This plate spaces twenty copper contact fingers evenly round an axis and ties them to a breaker arm. The fingers are 4 mm thick and stand on edge at 18 degree steps. Each has a notch in its inner edge, 4 mm high and 4 mm deep, whose floor must come to rest at 33 mm from the axis under spring load; it then moves out by up to 2.5 mm in use and must stay guided. The fingers' backs are at 48 mm, and the plate must stay inside them. The arm's flat end, 46 mm across, bears on one face, and an M12 screw with a 24 mm washer clamps the other. The fingers push towards the arm with up to 1,000 N in all and pull away with 230 N. The air is indoor, with some condensation. The yearly need is 20,000.

The notch height sets the thickness: 3 mm leaves 0.5 mm free on each side. Bending is mild. A 1,000 N push acts about 8.6 mm outside the arm's edge, on a section modulus of 2π × 23 × 3² / 6 = 217 mm³, giving 40 MPa in S355 steel.

The disc is 83 mm across, with twenty open slots whose floors lie at 33 mm. That makes the teeth 8.5 mm long, so about 4 mm of straight side still guides a finger at 2.5 mm of travel. The slots are 4.25 mm wide, which leaves room for plating on both parts.

The central hole is 13 mm, the fine clearance for M12 in ISO 273. It lets the disc sit up to 0.5 mm off centre.

One stroke of a compound die pierces the hole and blanks the outline, which keeps hole and slot floors concentric. The teeth are about 6 mm wide at the root, twice the thickness, and their outer corners have a 1.5 mm radius. Zinc plating with passivation follows tumbling.

CAD program (CadQuery, mm):

```python
"""Guide disc."""

import cadquery as cq

FINGERS = 20
FINGER_T = 4
WAIST_R = 29
NOTCH_DEPTH = 4  # keeps the disc trapped when a finger has moved out by 2.5
STOP_R = WAIST_R + NOTCH_DEPTH  # where the notch's floor lands on the slot's floor
GUIDE_D = 83
GUIDE_T = 3
HOLE_D = 13  # in the disc, for the arm's M12 screw (ISO 273, fine)
SLOT_W = FINGER_T + 0.25
SLOT_CORNER = 0.3
TOOTH_CORNER = 1.5
hole_d = HOLE_D

plate = (
    cq.Workplane("XY")
    .circle(GUIDE_D / 2)
    .circle(hole_d / 2)
    .extrude(GUIDE_T / 2, both=True)
)

# One slot a finger
slots = (
    cq.Workplane("XY")
    .polarArray(STOP_R + GUIDE_D / 4, 0, 360, FINGERS)
    .rect(GUIDE_D / 2, SLOT_W)
    .extrude(GUIDE_T, both=True)
)
plate = plate.cut(slots)

# Corners at the slots' floors, then at the teeth's tips
plate = (
    plate.edges("|Z")
    .filter(lambda e: STOP_R - 1 < e.Center().Length < STOP_R + 1)
    .fillet(SLOT_CORNER)
)
plate = (
    plate.edges("|Z")
    .filter(lambda e: e.Center().Length > GUIDE_D / 2 - 1)
    .fillet(TOOTH_CORNER)
)

result = plate
```
